- Keeps a track wheel of a pool robot on its fixed axle.
- Datum: axle's axis and end face; outward is positive.
- Axle end: 14.2 mm round with two flats 11.2 mm apart, tapering slightly. The wheel's bush round it ends at -1.3 mm.
- A screw of up to 4.2 mm passes along the axis.
- The side cover bears on the part at +2.2 mm and clamps it against the axle. At a front wheel it backs the whole face, at a rear one only a ring 7.8 mm across round the screw.
- Wheel: turns; its hub face is at -1.6 mm, with a bore of about 19.6 mm. Ribs on the wheel begin at a radius of 24 mm.
- Load: 90 N outward on one wheel, when the 9.3 kg machine skids sideways on dry ground.
- Water and sand; the wheel's rubbing must not loosen the screw.
- 120,000 a year.

A wheel that rubs on a plain washer drags it round, and the washer works the screw loose. So the disc has a pocket, 1.3 mm deep, that fits over the axle's two flats with 0.2 mm of play and can't turn.

The clamping faces set its thickness: 2.2 mm over the axle's end, 3.5 mm outside the pocket. Its rim is 30 mm across, so it overlaps the wheel's bore by 5 mm all round and stays well inside the ribs. Because it rests level with the bush's end, the wheel keeps 0.3 mm of play under it.

At 90 N the weakest section is at a rear wheel, round the edge of the cover's 7.8 mm seat. The wheel pushes 8.5 mm outside that edge: 765 N mm over a ring 24.5 mm round and 2.2 mm thick is about 39 MPa, or 116 if a tilted wheel bears on only a third of the rim. Glass-filled PBT, with a bending strength of about 190 MPa, carries that, stands the rubbing and doesn't swell in water. The core forms the pocket, and the rim's 3° lets the disc out of a plain two-plate mould.

CAD program (CadQuery, mm):

```python
"""Retaining disc. z points outward along the axle, whose end face lies at z = 186.1."""

from math import radians, tan
import cadquery as cq

DRAFT = 0.7
CLEAR = {2.2: 2.5, 2.9: 3.3, 3.5: 3.9, 4.2: 4.6}
FRAME_OUT = 152.5
BUSH_END = 184.8
STUB_END = 186.1
DISC_OUT = 188.3
STUB_D = 15
STUB_FLATS = 12
TAPER = tan(radians(DRAFT))


def stub(grow, start, end):
    """A wheel's axle: round, with two flats that key its bush and disc."""
    less = 2 * TAPER * (start - FRAME_OUT)
    base = cq.Workplane("XY", origin=(0, 0, start))
    axle = base.circle((STUB_D + grow - less) / 2).extrude(end - start, taper=DRAFT)
    flats = base.rect(STUB_FLATS + grow - less, 2 * STUB_D).extrude(end - start, taper=DRAFT)
    return axle.intersect(flats)


disc = (
    cq.Workplane("XY", origin=(0, 0, BUSH_END))
    .circle(30 / 2)
    .extrude(DISC_OUT - BUSH_END, taper=3)
    .cut(stub(0.2, BUSH_END, STUB_END))
    .faces(">Z")
    .workplane()
    .hole(CLEAR[4.2])
)

result = disc
```
